This part joins the knee of a walking exoskeleton to a slide that carries the ankle and sets the shank's length in four 10 mm steps; it bears 1.4 kN along the leg, 160 N m fore and aft and 170 N m sideways. Measured down from the knee axis, the knee's arm, 53.6 mm wide and 33.8 mm deep, ends at 172 mm and takes M5 screws from outside, 28 mm apart at 128 and 158 mm; the slide, 53.6 by 33.6 mm and hollowed from its inner side behind a 4 mm end wall, ends between 172 and 202 mm, and its step must be visible. Two 6 mm lock pins swing in across the leg at 214 and 304 mm, their carrier has M3 screws 28 mm apart at 243 and 275 mm, M6 clamp screws in the slide's flanks travel 30 mm about 221 and 297 mm, and the part must clear the knee disc at 107 mm and the ankle hub, which at the shortest step begins at 354 mm, and its 30 mm blend into the slide's flanks at 345.4 mm; four a year.

Standard 60 × 40 × 3 mm rectangular tube has a 54 by 34 mm inside, which leaves the slide 0.2 mm a side. That is nominal: the tolerances of extruded tube can use up all of it, so I measure the inside first, and the slide and the knee's arm are milled to it with the same play. I saw it from 6061 and machine only the openings. It runs from 112 to 345 mm, so it clears the knee disc by 5 mm, the ankle hub's round by 9 mm and the hub's blend by 0.4 mm. If it ended at 348 mm, its last 2.6 mm would reach over the blend at the shortest step, where it stands out 0.1 mm, and the clamp screws draw the front flank onto it.

The wide side lies fore and aft. Sideways is the harder case: 170 N m on about 6,000 mm³ at the pin slots gives 28 MPa.

- The pins get slots of 13 by 6.1 mm across the leg. They are close along it, where the load acts, and long the other way so that the pins can swing out.
- The clamp screws get closed slots of 36.6 by 6.6 mm, which also stop the slide at both ends.
- Pairs of 3.4 mm holes at 174, 184, 194 and 204 mm show the slide's end. At its step each pair lies 2 mm below that end, on the middle of the 4 mm end wall; 3 mm lower it would catch only 0.7 mm of the wall. At the shortest step a clamp screw's boss fills the pair at 204 mm as well, so the highest pair that shows metal gives the step.

Both flanks are slotted, so one tube fits either leg.

CAD program (FreeCAD, mm):

```python
"""Shank tube. The origin lies on the knee axis and y points up, so the brief's distances run toward -y; z points outward, and the inner face of the knee's arm lies at DISC_Z."""

import FreeCAD as App
import Part
from FreeCAD import Vector

CLEAR = {3: 3.4, 4: 4.5, 5: 5.5, 6: 6.6, 8: 9}
LENGTH_STEP = 10
SHANK_STEPS = (-1, 0, 1, 2)
DISC_Z = -49
TUBE_W, TUBE_H, TUBE_WALL, TUBE_TOP, TUBE_END = 60, 40, 3, 112, 345  # ends short of the ankle hub's blend
SLIDE_PLAY = 0.2
TUBE_Z = DISC_Z - SLIDE_PLAY - TUBE_WALL
TUBE_FACE = TUBE_Z + TUBE_H
STUB_SCREWS = (128, 158)
SHANK_SPAN = 28
LOCK_AT = 259
LOCK_SPAN = 90
CLAMP_SPAN = 76
SIGHT_HOLES = (174, 184, 194, 204)  # the slide's end wall shows in them; the highest pair that shows metal gives the step
LOCK_SLOT = (13, 6.1)
CARRIER_ROWS = (-16, 16)
UP = Vector(0, 0, 1)
DOWN = Vector(0, 0, -1)


def rows_of(span, rows, z):
    """Pairs of places, span apart in x, at each y of rows."""
    return [Vector(side * span / 2, y, z) for y in rows for side in (-1, 1)]


def drill(places, d, depth, direction=DOWN):
    return [Part.makeCylinder(d / 2, depth, place, direction) for place in places]


def slot(middle, size, depth, along, direction):
    """A round-ended slot, its overall length along one direction and its depth along the other."""
    length, width = size
    reach = along * ((length - width) / 2)
    tip = along * (length / 2)
    across = direction.cross(along) * (width / 2)
    a, b = middle - reach - across, middle + reach - across
    c, d = middle + reach + across, middle - reach + across
    wire = Part.Wire([
        Part.LineSegment(a, b).toShape(),
        Part.Arc(b, middle + tip, c).toShape(),
        Part.LineSegment(c, d).toShape(),
        Part.Arc(d, middle - tip, a).toShape(),
    ])
    return Part.Face(wire).extrude(direction * depth)


def block(xs, ys, zs):
    return Part.makeBox(xs[1] - xs[0], ys[1] - ys[0], zs[1] - zs[0], Vector(xs[0], ys[0], zs[0]))


STUB_PLACES = rows_of(SHANK_SPAN, [-y for y in STUB_SCREWS], TUBE_FACE)
LOCK_ROWS = (-LOCK_SPAN / 2, LOCK_SPAN / 2)
CARRIER_SCREWS = rows_of(SHANK_SPAN, [y - LOCK_AT for y in CARRIER_ROWS], TUBE_FACE)
CLAMP_ROWS = (-CLAMP_SPAN / 2, CLAMP_SPAN / 2)
CLAMP_TRAVEL = (SHANK_STEPS[-1] - SHANK_STEPS[0]) * LENGTH_STEP


def clamp_slots(side):
    """The middles of the slots in a narrow face of the tube."""
    return [Vector(side * TUBE_W / 2, y - LOCK_AT, TUBE_FACE - TUBE_H / 2) for y in CLAMP_ROWS]


tube = block((-TUBE_W / 2, TUBE_W / 2), (-TUBE_END, -TUBE_TOP), (TUBE_Z, TUBE_FACE))
tube = tube.cut(block((TUBE_WALL - TUBE_W / 2, TUBE_W / 2 - TUBE_WALL), (-TUBE_END, -TUBE_TOP), (TUBE_Z + TUBE_WALL, TUBE_FACE - TUBE_WALL)))

cuts = drill(STUB_PLACES, CLEAR[5], TUBE_WALL)
cuts += drill(CARRIER_SCREWS, 3, TUBE_WALL)
cuts += drill(rows_of(SHANK_SPAN, [-y for y in SIGHT_HOLES], TUBE_Z), CLEAR[3], TUBE_WALL, UP)
cuts += [slot(Vector(0, y - LOCK_AT, TUBE_FACE), LOCK_SLOT, TUBE_WALL, Vector(1, 0, 0), DOWN) for y in LOCK_ROWS]
for side in (-1, 1):  # one tube serves both legs
    cuts += [slot(place, (CLAMP_TRAVEL + CLEAR[6], CLEAR[6]), TUBE_WALL, Vector(0, 1, 0), Vector(-side, 0, 0)) for place in clamp_slots(side)]

result = tube.cut(cuts).removeSplitter()
Part.show(result)
```
